- Left side of the cage that holds a pilot's camera at a drone's nose. Datum: the camera's tilt axis at its middle; x right, y forward, z up, mm.
- The camera is 19 mm wide and 9 g. It is held by an M2 screw on the axis, through a soft spacer that must not turn in this part. The inner face lies at x = -11.
- An upright post, 4.6 mm thick, stands at x = -4, y = -25. Its 5.8 mm shoulder is at z = -6.4 and the deck's underside at z = 5.1; the part is clamped between them, as the post itself ends 0.15 mm below the deck.
- A damper's washer, 12.5 mm across, hangs under the deck beside it, at x = -20.7, y = -20.2, from z = 1.4 to 3.4. It moves a little with its damper and must not touch this part.
- The deck lies above it as far forward as y = -16. A propeller guard lies below z = -11 as far forward as y = 10.
- Two cross posts, 3.4 mm thick with M2 threads, meet it at (y, z) = (-1.4, 12.6) and (14.8, -9).
- The picture is undamped, so the cage must be stiff.
- 2,000 a year.

The cheek has to reach from the camera's side at x = -11 back and inward to a post at x = -4. I mill it from solid 7075 with the bend in it: a joint there would be the softest place in the cage.

The lug is 11.5 mm tall and fills the space between shoulder and deck, so the post's screw clamps it. Its 4.7 mm bore slides over the post. The front part is 3.5 mm thick at the rim and recessed to a 2.3 mm web, which keeps it stiff for little mass. Windows, slots and holes in the web take out more. Behind y = -16 the recess runs out through the upper edge, which leaves 1.1 mm to the damper's washer; a full rim there would touch it.

On the tilt axis is a slot of 5.6 x 3.6 mm; a spacer with the same shape can't turn in it. The two cross posts get 2.2 mm holes, with 4 mm seats that sink the screw heads into the rim. The lower edge drops only ahead of the guard, and the upper edge rises only ahead of the deck.

The model, in CadQuery:

```python
"""Left cheek."""

import math
import cadquery as cq

WHEELBASE = 152
ARM = WHEELBASE / 2
MOTOR_XY = ARM / math.sqrt(2)
M2_CLEAR = 2.2
PAD_T = 4
BOTTOM_T = 2
FRAME_GAP = 27
Z_GUARD = PAD_T + BOTTOM_T
Z_UNDER = Z_GUARD + FRAME_GAP
END_POST_X = 4
EDGE = 0.3
CAMERA_Y = 78.7
CAMERA_Z = 27.9
BAY_W, CHEEK_T, CHEEK_WEB, CHEEK_CHAMFER, CHEEK_REACH = 22, 3.5, 2.3, 0.6, 20
LUG_Y, LUG_Z0, LUG_Z1, LUG_R, LUG_BORE = MOTOR_XY - CAMERA_Y, -6.4, Z_UNDER - CAMERA_Z, 3.6, 4.7
CHEEK_POSTS = [(-1.4, 12.6), (14.8, -9)]
HEAD_SEAT = 4
CHEEK_REAR = LUG_Y - LUG_R - 1
CHEEK_OUTLINE = [(CHEEK_REAR, LUG_Z0, 0), (-15, LUG_Z0, 0), (8.3, -7.2, 4), (12.5, -12.2, 3), (18.2, -12.2, 3), (17, -1, 20), (11.8, 16.9, 6), (-10.4, 15.4, 2.5), (-14, LUG_Z1, 2.1), (CHEEK_REAR, LUG_Z1, 0)]
CHEEK_RECESS = [(CHEEK_REAR - 2, -3.6, 1.3), (7.5, -4.2, 3), (14.2, -6.2, 1.3), (9.4, 13.9, 3), (-7.9, 12.6, 1.3), (-11.5, 1.8, 1.3), (-16, 1.8, 1.3), (-16, 8, 1.3), (CHEEK_REAR - 2, 8, 1.3)]
CHEEK_WINDOWS = [[(4.3, -3, 2.2), (13, -2.6, 2.2), (7.3, 6.9, 2), (4.3, 6.9, 1.5)], [(3.1, 12.5, 0.9), (3.1, 10.2, 0.9), (9.4, 8.2, 0.9), (8.3, 12.8, 1.2)]]
CHEEK_SLOTS, CHEEK_SLOT_W = [((-8.4, 4.3), (-6.4, 10.1)), ((-4.7, 4.3), (-3.4, 8.6)), ((-0.9, 5.3), (0, 8.2))], 2.2
CHEEK_HOLES = [(-6.9, -0.9, 4), (-12.4, -0.9, 3.2), (-16.9, -0.9, 2.6)]
HOOK_OUTER, HOOK_INNER = (-20.5, 4), (-19, 3)  # (y, radius) of the bend from the web to the lug
CAMERA_SLOT = (5.6, 3.6)


def joined(workplane, arcs):
    """The outline of arcs (start, middle, end) and the straight lines between them."""
    last = arcs[0][0]
    outline = workplane.moveTo(last.x, last.y)
    for start, middle, end in arcs:
        if (start - last).Length > 1e-6:
            outline = outline.lineTo(start.x, start.y)
        if (end - start).Length > 1e-6:
            outline = outline.threePointArc((middle.x, middle.y), (end.x, end.y))
        last = end
    return outline.close()


def rounded(workplane, corners):
    """A polygon of corners (x, y, radius)."""
    points, arcs = [cq.Vector(x, y) for x, y, _ in corners], []
    for k, (point, (_, _, r)) in enumerate(zip(points, corners)):
        back, on = (points[k - 1] - point).normalized(), (points[(k + 1) % len(points)] - point).normalized()
        half = math.acos(back.dot(on)) / 2
        leg = r / math.tan(half)
        arcs.append((point + back * leg, point + (back + on).normalized() * (r / math.sin(half) - r), point + on * leg))
    return joined(workplane, arcs)


def belt(workplane, circles):
    """The outline that runs anticlockwise round circles (x, y, radius); a negative radius is a hollow."""
    normals = [math.atan2(y1 - y0, x1 - x0) - math.acos((r0 - r1) / math.hypot(x1 - x0, y1 - y0)) for (x0, y0, r0), (x1, y1, r1) in zip(circles, circles[1:] + circles[:1])]
    arcs = []
    for k, (x, y, r) in enumerate(circles):
        sweep = math.copysign((math.copysign(1, r) * (normals[k] - normals[k - 1])) % math.tau, r)
        arcs.append(tuple(cq.Vector(x + r * math.cos(a), y + r * math.sin(a)) for a in (normals[k - 1], normals[k - 1] + sweep / 2, normals[k])))
    return joined(workplane, arcs)


def hook_outline():
    """The cheek's rear end from above: it bends inward to the lug."""
    inner, outer = BAY_W / 2, BAY_W / 2 + CHEEK_T
    return belt(cq.Workplane("XY"), [(END_POST_X, LUG_Y, LUG_R), (outer - HOOK_OUTER[1], *HOOK_OUTER), (outer - 1, CHEEK_REACH, 1), (inner + 1, CHEEK_REACH, 1), (inner - HOOK_INNER[1], HOOK_INNER[0], -HOOK_INNER[1])])


def make_right_cheek():
    inner, outer = BAY_W / 2, BAY_W / 2 + CHEEK_T
    recess = rounded(cq.Workplane("YZ").workplane(offset=inner + CHEEK_WEB), CHEEK_RECESS).extrude(CHEEK_T)
    seats = cq.Workplane("YZ").workplane(offset=inner + CHEEK_WEB).pushPoints(CHEEK_POSTS).circle(HEAD_SEAT / 2).extrude(CHEEK_T)
    posts = cq.Workplane("YZ").pushPoints(CHEEK_POSTS).circle(M2_CLEAR / 2).extrude(outer)
    bore = cq.Workplane("XY").center(END_POST_X, LUG_Y).circle(LUG_BORE / 2).extrude(CHEEK_REACH, both=True)
    bore_edge = cq.Solid.makeCone(LUG_BORE / 2 + EDGE, LUG_BORE / 2, EDGE, cq.Vector(END_POST_X, LUG_Y, LUG_Z0))
    return (
        rounded(cq.Workplane("YZ"), CHEEK_OUTLINE)
        .extrude(outer)
        .faces(">X")
        .edges()
        .chamfer(CHEEK_CHAMFER)
        .intersect(hook_outline().extrude(CHEEK_REACH, both=True))
        .cut(recess)
        .cut(seats)
        .cut(cheek_openings(outer))
        .cut(posts)
        .cut(bore)
        .cut(cq.Workplane(obj=bore_edge))
    )


def cheek_openings(depth):
    openings = cq.Workplane("YZ").slot2D(*CAMERA_SLOT).extrude(depth)
    for window in CHEEK_WINDOWS:
        openings = openings.union(rounded(cq.Workplane("YZ"), window).extrude(depth))
    for (y0, z0), (y1, z1) in CHEEK_SLOTS:
        length = math.hypot(y1 - y0, z1 - z0) + CHEEK_SLOT_W
        angle = math.degrees(math.atan2(z1 - z0, y1 - y0))
        slot = cq.Workplane("YZ").center((y0 + y1) / 2, (z0 + z1) / 2).slot2D(length, CHEEK_SLOT_W, angle)
        openings = openings.union(slot.extrude(depth))
    for y, z, d in CHEEK_HOLES:
        openings = openings.union(cq.Workplane("YZ").center(y, z).circle(d / 2).extrude(depth))
    return openings


result = make_right_cheek().mirror("YZ")
```
